Design one side wall of the welded tower that carries a wheelchair's seat column and arms.

- Datum: x rearward from the column's axis, z from the floor.
- It stands on two 30 mm square tubes, centred at x -130 and x 50, tops at z 96.
- Two shelves, 4 mm thick, hold the column between both walls: x -50 to 50, tops at z 290 and 371.
- An arm's pivot pad, 62 mm across, is welded outside at x 10, z 322. Its four M6 threads lie at ±22 and ±8 mm, and a 30 mm lead grommet sits in its middle.
- A computer, 100 mm square, hangs inside at x -15, z 212, with M4 threads on an 80 mm square.
- A 3 mm brace plate meets the inner face from x -130, z 96 to x -75, z 225.
- Leads cross between the tubes, up to about z 140.
- Load: half of a 1,470 N rider, and 1,000 N on an armrest 148 mm outside the wall.
- Yearly need: 1,000.

The armrest is the hard case: 1,000 N × 0.148 m = 148 N m tries to bend the wall at the pivot. The pad lies between the two shelves, 81 mm apart, so they take this as a pair of forces of about 1.8 kN. That lets the wall be 4 mm plate. S355 gives it more strength than plain S235 and welds as easily.

The outline is laser-cut. Two feet, each as wide as its tube, stand at the front and rear, with an arch up to z 140 between them for the leads. The front edge slopes with the brace. The wall narrows to 104 mm at the top and ends 4 mm above the upper shelf, which leaves an edge for the weld.

A 32 mm hole clears the grommet, and four 6.6 mm holes lie behind the pad's threads. The computer gets four 4.5 mm holes round a 62 × 100 mm window. Both walls are cut alike, so either can carry it.

CAD program (FreeCAD, mm):

```python
"""Tower side, drawn flat: x runs rearward from a point 190 mm behind the column's axis, and y is the height over the floor, the brief's z."""

import FreeCAD as App
import Part
from FreeCAD import Vector

HUB_X = -180
HUB_Z = 322
POST_X = -190
CLEAR = {2.5: 2.9, 3: 3.4, 4: 4.5, 5: 5.5, 6: 6.6, 8: 9}
DECK_Z = 96
CROSS = 30
CROSS_X = (-375, -320, -140)
THIN = 4
TOWER_TOP = 371
DECK_L = 100
SPINDLE_SCREWS = [(x, y) for x in (-22, 22) for y in (-8, 8)]
COMPUTER_AT, COMPUTER_SCREWS = (-205, 212), [(x, y) for x in (-40, 40) for y in (-40, 40)]


def plate(outline, thickness, holes=(), corner=4, windows=()):
    """A cut plate with rounded outer corners; holes: (x, y, diameter); windows: (x, y, width, height)."""
    points = [Vector(x, y, 0) for x, y in outline]
    part = Part.Face(Part.makePolygon(points + points[:1])).extrude(Vector(0, 0, thickness))
    turns = [(b, (b[0] - a[0]) * (c[1] - b[1]) - (b[1] - a[1]) * (c[0] - b[0])) for a, b, c in zip(outline[-1:] + outline, outline, outline[1:] + outline[:1])]
    if corner:
        spots = [Vector(x, y, thickness / 2) for (x, y), turn in turns if turn > 0]
        part = part.makeFillet(corner, [e for e in part.Edges if any(e.CenterOfMass.distanceToPoint(spot) < 0.01 for spot in spots)])
    cutters = [Part.makeCylinder(d / 2, thickness + 2, Vector(x, y, -1)) for x, y, d in holes]
    for x, y, width, height in windows:
        window = Part.makeBox(width, height, thickness + 2, Vector(x - width / 2, y - height / 2, -1))
        upright = [e for e in window.Edges if e.BoundBox.ZLength > thickness]
        cutters.append(window.makeFillet(12, upright))
    if cutters:
        part = part.cut(cutters)
    return part


front, rear, half = CROSS_X[1], CROSS_X[2], CROSS / 2
outline = [(front - half, DECK_Z), (front + half, DECK_Z), (front + 45, 140), (rear - 35, 140), (rear - half, DECK_Z), (rear + half, DECK_Z), (POST_X + DECK_L / 2 + 4, TOWER_TOP + 4),
           (POST_X - DECK_L / 2, TOWER_TOP + 4), (-246, 290), (-284, 190), (front - half, 112)]
holes = [(HUB_X, HUB_Z, 32), *((HUB_X + x, HUB_Z + z, CLEAR[6]) for x, z in SPINDLE_SCREWS), *((COMPUTER_AT[0] + x, COMPUTER_AT[1] + y, CLEAR[4]) for x, y in COMPUTER_SCREWS)]

result = plate(outline, THIN, holes, 3, [(*COMPUTER_AT, 62, 100)])
Part.show(result)
```
